A robot's outer arm needs a lid over its motors and belts. Measure from the elbow axis and the arm's rim. The rim is rounded 57 mm about that axis and 51 mm about the tool shaft, 175 mm ahead, joined by flanks of 579 mm radius. A locating lip stands 2.8 mm inside it. M4 threads lie 136 mm ahead, 52 mm to each side, and 41 mm behind, 31 mm to each side. Round each thread the lip is cut away on a 22 mm circle.

Motors reach up to 135 mm, as far as 79 mm ahead; round the shaft, fixed parts reach 55 mm. A 128 x 60 mm panel, centred 35 mm ahead, has its face 188.5 mm up and a socket 4.5 mm higher. It also holds the robot's cable conduit, by a 48 mm fitting on the elbow axis. The lid goes on over both. The 20 mm shaft carries a 38 mm collar that travels down through the lid; the shaft's top sinks to 70 mm. Indoor use, rough handling, 600 a year.

The shape needs deep screw channels, a framed window and even walls, so it is moulded in ABS, 2.5 mm thick. Everything draws straight up: the sides have 2.5° of draft, and the openings are drafted from inside, so the mould needs no slides.

The roof is 193 mm above the rim, level with the panel's socket, which is thus shielded from knocks. Toward the tool it drops to a ledge 100 mm up, which slopes on down to about 84 mm, since only low parts lie there. A turret round the shaft rises to 140 mm with a 41 mm mouth, 1.5 mm clear of the collar. When the shaft's top is down inside, that mouth stands open: a known gap in the guarding. With the shaft up, a 10.5 mm ring is still open round it, and the falling collar can shear a finger at the mouth's edge. The lid can't prevent this, so the robot must run only inside a fence whose interlocked gate cuts the power of drives and brakes alike, so that the lift motor's spring brake holds the shaft. The brake button on the panel still lets the shaft fall with the gate open, so whoever presses it must hold the tool from below with the other hand.

The window clears the panel by 1.2 mm at its lower edge. A 3 mm skirt reaches down beside the panel and catches it if the conduit is pulled aside.

Four open channels lead a driver down to 3 mm thick screw seats at the rim, so short M4 screws hold the tall lid. The wall leaves 0.3 mm to the locating lip.

The model, in CadQuery:

```python
"""Cover. The elbow axis is x = y = 0, the tool lies toward -x, and the arm's rim is at z = 278."""

import math
import cadquery as cq

DOWN = (0, 0, -1)
REAR = (1, 0, 0)
CLEAR = {3: 3.4, 4: 4.5, 5: 5.5, 6: 6.6, 8: 9.0, 10: 11.0}


def tan(degrees):
    return math.tan(math.radians(degrees))


OUTER_LENGTH = 175
NOSE_X = -OUTER_LENGTH
DRAFT = 1
NOSE_AT = (NOSE_X, 0)
NOSE_R, TAIL_R, FLANK_R = 51, 57, 579  # 123.3 wide at the rim
SEAM = 278
FLUTES = [(-136, 52, 95), (41, 31, 37)]  # x, y, the way it opens
COVER_TAPS = [(x, side * y) for x, y, _ in FLUTES for side in (1, -1)]
COVER_WALL, COVER_DRAFT, COVER_EDGE, ROOF = 2.5, 2.5, 8, 471
ROOF_FRONT, LEDGE_REAR, LEDGE_SLOPE, ROOF_BLEND, LEDGE_BLEND = -105, (-146, 378), 12, 16, 12
TURRET_FRONT, TURRET_REAR, TURRET_WIDTH, TURRET_FOOT, TURRET_TOP = -204.5, -137, 64, 350, 418
TURRET_NOSE_R, TURRET_BACK_R, TURRET_EDGE, TURRET_DRAFT, TURRET_HOLE, TURRET_BLEND = 30, 13, 6, 2, 41, 1.5
CROWN_H, CROWN_STEP = 6.5, 3
FLUTE_R, FLUTE_FLOOR, FLUTE_FLARE, FLUTE_DRAFT, FLUTE_BLEND = 5, 3, 14, 1, 3
TOP_PANEL_X = -35
TOP_PANEL = (128, 60)
TOP_PANEL_R = 6
WINDOW_GAP = 1.2
WINDOW_DRAFT = 3
SKIRT_T, SKIRT_H = 1.3, 3  # the window's wall reaches down to the sunken panel, and catches it when the conduit is pulled aside


def boss(d, z0, z1, at, draft=DRAFT):
    """A drafted round boss that is d across at its end z1."""
    height = z1 - z0
    return (
        cq.Workplane("XY", origin=(0, 0, z0))
        .pushPoints(at)
        .circle(d / 2 + height * tan(draft))
        .extrude(height, taper=draft)
    )


def outer_plan(z, inset):
    """Round nose and tail, joined by two long arcs."""
    x = ((FLANK_R - NOSE_R) ** 2 - (FLANK_R - TAIL_R) ** 2 - OUTER_LENGTH**2) / (2 * OUTER_LENGTH)
    centre, r = cq.Vector(x, -math.sqrt((FLANK_R - TAIL_R) ** 2 - x**2)), FLANK_R - inset
    nose, tail = (centre + (cq.Vector(end, 0) - centre).normalized() * r for end in (NOSE_X, 0))
    return (
        cq.Workplane("XY", origin=(0, 0, z))
        .moveTo(nose.x, nose.y)
        .threePointArc((NOSE_X - NOSE_R + inset, 0), (nose.x, -nose.y))
        .threePointArc((x, -centre.y - r), (tail.x, -tail.y))
        .threePointArc((TAIL_R - inset, 0), (tail.x, tail.y))
        .threePointArc((x, centre.y + r), (nose.x, nose.y))
        .close()
        .val()
    )


def turret_plan(z, inset):
    inset += (z - TURRET_FOOT) * tan(TURRET_DRAFT)
    front, rear = TURRET_FRONT + inset, TURRET_REAR - inset
    y, r = TURRET_WIDTH / 2 - inset, TURRET_NOSE_R - inset
    return (
        cq.Workplane("XY", origin=(0, 0, z))
        .moveTo(rear, -y)
        .lineTo(rear, y)
        .lineTo(front + r, y)
        .tangentArcPoint((front, y - r), relative=False)
        .lineTo(front, r - y)
        .tangentArcPoint((front + r, -y), relative=False)
        .close()
        .val()
    )


def flute_plan(z, inset):
    """A channel for the screwdriver, which flares toward +x."""
    r, reach = FLUTE_R + inset + (z - SEAM) * tan(FLUTE_DRAFT), 4 * FLUTE_R
    floor = r * tan(45 - FLUTE_FLARE / 2)
    mouth = floor + (r + reach) * tan(FLUTE_FLARE)
    return (
        cq.Workplane(cq.Plane((0, 0, z), REAR, DOWN))
        .polyline([(-r, -floor), (reach, -mouth), (reach, mouth), (-r, floor)])
        .close()
        .val()
    )


def window_plan(margin):
    """The top panel's window at the lower edge of its skirt, grown by margin."""
    gap = WINDOW_GAP + margin
    outline = (
        cq.Sketch()
        .rect(TOP_PANEL[0] + 2 * gap, TOP_PANEL[1] + 2 * gap)
        .vertices()
        .fillet(TOP_PANEL_R + gap)
        .reset()
    )
    return cq.Workplane("XY", origin=(TOP_PANEL_X, 0, ROOF - COVER_WALL - SKIRT_H)).placeSketch(outline)


def turret_body(inset, top):
    turret = cq.Solid.makeLoft([turret_plan(TURRET_FOOT, inset), turret_plan(top, inset)], True)
    return (
        cq.Workplane(obj=turret)
        .faces(">Z").edges(">X").fillet(TURRET_BACK_R - inset)
        .faces(">Z").edges("<X").fillet(TURRET_EDGE - inset)
    )


def new_since(*shapes):
    """A filter for the edges that are not part of an edge of these shapes."""
    old = cq.Compound.makeCompound([edge for shape in shapes for edge in shape.Edges()])

    def is_new(edge):
        return old.distance(cq.Vertex.makeVertex(*edge.positionAt(0.5).toTuple())) > 0.01

    return is_new


def cover_body(inset):
    """The cover as a solid, or with inset = its wall the room inside it."""
    # the turret steps in to a crown round the shaft
    above = (
        cq.Workplane("XY", origin=(NOSE_X, 0, TURRET_TOP - CROWN_H - inset))
        .rect(200, 200)
        .extrude(20)
    )
    turret = (
        turret_body(inset, TURRET_TOP - inset)
        .cut(above)
        .union(turret_body(inset + CROWN_STEP, TURRET_TOP - inset))
    )

    flute_ends = (ROOF + 1, SEAM - 1 if inset else SEAM + FLUTE_FLOOR)
    flute = (
        cq.Workplane(obj=cq.Solid.makeLoft([flute_plan(z, inset) for z in flute_ends]))
        .edges()
        .filter(lambda e: e.BoundingBox().zlen > 1)
        .edges("<X")
        .fillet(FLUTE_R + inset - 0.2)
        .val()
    )
    flutes = cq.Compound.makeCompound([
        flute.moved(cq.Location((x, side * y, 0), (0, 0, 1), side * way))
        for x, y, way in FLUTES
        for side in (1, -1)
    ])

    front, rear = NOSE_X - NOSE_R - 10, TAIL_R + 10
    side_plan = (
        cq.Workplane("XZ", origin=(0, 2 * TAIL_R, 0))
        .polyline([
            (front, SEAM - 10), (rear, SEAM - 10), (rear, ROOF), (ROOF_FRONT, ROOF), LEDGE_REAR,
            (front, LEDGE_REAR[1] - (LEDGE_REAR[0] - front) * tan(LEDGE_SLOPE)),
        ])
        .close()
    )
    if inset:
        side_plan = side_plan.offset2D(-inset, "intersection")
    profile = (
        side_plan.extrude(4 * TAIL_R)
        .edges(cq.selectors.NearestToPointSelector((ROOF_FRONT, 0, ROOF)))
        .fillet(ROOF_BLEND - inset)
        .edges(cq.selectors.NearestToPointSelector((LEDGE_REAR[0], 0, LEDGE_REAR[1])))
        .fillet(LEDGE_BLEND + inset)
    )

    plans = [outer_plan(z, inset + (z - SEAM) * tan(COVER_DRAFT)) for z in (SEAM, ROOF + 10)]
    body = (
        cq.Workplane(obj=cq.Solid.makeLoft(plans, True))
        .intersect(profile)
        .edges()
        .filter(lambda e: e.BoundingBox().zmin > SEAM + 10)
        .fillet(COVER_EDGE - inset)
    )
    body = (
        body.union(turret)
        .edges()
        .filter(new_since(body.val(), turret.val()))
        .fillet(TURRET_BLEND + inset)
    )
    body = (
        body.cut(flutes)
        .edges()
        .filter(lambda e: e.BoundingBox().zmax > SEAM + 10)
        .filter(new_since(body.val(), flutes))
        .fillet(FLUTE_BLEND - inset)
    )
    if inset:
        body = body.cut(window_plan(SKIRT_T).extrude(SKIRT_H + COVER_WALL, taper=-DRAFT))
    return body


def cover_openings():
    """Window for the top panel, hole for shaft and collar, and the four screw holes, all drafted from inside."""
    return (
        window_plan(0)
        .extrude(SKIRT_H + COVER_WALL, taper=WINDOW_DRAFT)
        .union(boss(TURRET_HOLE, TURRET_TOP - COVER_WALL - 1, TURRET_TOP, [NOSE_AT], 3))
        .union(boss(CLEAR[4], SEAM, SEAM + FLUTE_FLOOR, COVER_TAPS, 3))
    )


result = cover_body(0).cut(cover_body(COVER_WALL)).cut(cover_openings())
```
